The cooling-air plenum of a home generator has a bare steel rear wall that throws fan noise straight back out through the intake slots. Quieten that wall.

All positions are from the centre of the fan's inlet, x to the right and z up as seen from the slots.

- Fan inlet: 220 mm in diameter, to stay fully open.
- The plenum's walls are at x = -296 and 283, z = -181 and 63. The inlet reaches above the plenum's top into another channel.
- The slots are 158 mm in front of the steel wall; the air needs most of that depth.
- Cable-tie anchors poke through the steel by 6 mm, 7.3 mm across, at (-275, 45), (-230, 45), (262, 45), (-172, -90), (-120, -155) and (140, -155).
- The incoming air carries mist and dust. The wall is warm from the engine behind it.
- 20,000 a year.

Sound has to be absorbed where it would reflect, so I cover the steel wall with foam, glued on flat. Open foam would soak up mist and dust, so its face is foil.

It is 12 mm thick. That buries the 6 mm anchors and leaves more than 140 mm of the plenum's depth for air. The sheet measures 567 × 237 mm, a few millimetres inside the walls all round, so it can be laid in without trimming.

The fan's 220 mm circle runs out through the top edge, since the inlet is higher than the plenum. The liner is therefore one piece with a deep notch. The 10 mm holes let the liner shift 1.35 mm on its 7.3 mm anchors, so a notch of the inlet's own 220 mm could hang over the rim by as much. It is cut at 226 mm: the 3 mm all round leaves 1.65 mm even then, and nothing hangs in the air stream. Six 10 mm holes clear the tie anchors, which would otherwise lift the foam off its glue. A steel-rule die cuts outline, notch and holes in one stroke. It leaves the foam open at every cut, though: about 1.9 m of 12 mm edge round outline and notch, and the six holes, where mist and dust would soak in. Foil tape 25 mm wide therefore closes the edges before the liner is glued on. Its other 13 mm laps onto the face, snipped round the notch so that it lies flat. A 25 mm patch of the same tape closes each hole afterwards.

The part in FreeCAD (millimetres):

```python
"""Plenum liner. Foil-faced foam behind the slots.

Foil tape closes its cut edges, and patches of it the holes; both are too thin to draw.

The fan's centre is at x = 0, z = 250 here, and the steel wall's face at y = -372.
"""

import FreeCAD as App
import Part
from FreeCAD import Vector

LINER_T = 12
PARTITION_Y = -372
FAN_INLET_D = 220
NOTCH_D = FAN_INLET_D + 6  # the liner can shift 1.35 on its anchors, and must not cover the inlet
PLENUM_X, PLENUM_Z = (-298, 285), (68.5, 313.5)
AXIS_Z = 250
EXHAUST = Vector(0, 1, 0)
TIE_MOUNTS = [
    (-120, 470), (-120, 540), (-230, 295), (-275, 295), (-120, 95), (140, 95), (262, 295), (66, 478),
    (-172, 160),
]


def disc(diameter, x, z):
    """A cutter through the liner's thickness, centred on (x, z)."""
    return Part.makeCylinder(diameter / 2, LINER_T + 2, Vector(x, PARTITION_Y - LINER_T - 1, z), EXHAUST)


x0, x1 = PLENUM_X[0] + 8, PLENUM_X[1] - 8
z0, z1 = PLENUM_Z[0] + 4, PLENUM_Z[1] - 4
liner = Part.makeBox(x1 - x0, LINER_T, z1 - z0, Vector(x0, PARTITION_Y - LINER_T, z0))
corners = [e for e in liner.Edges if abs(e.Length - LINER_T) < 1e-6]
liner = liner.makeFillet(5, corners)

liner = liner.cut([disc(NOTCH_D, 0, AXIS_Z)] + [disc(10, x, z) for x, z in TIE_MOUNTS])

result = liner.removeSplitter()
Part.show(result)
```
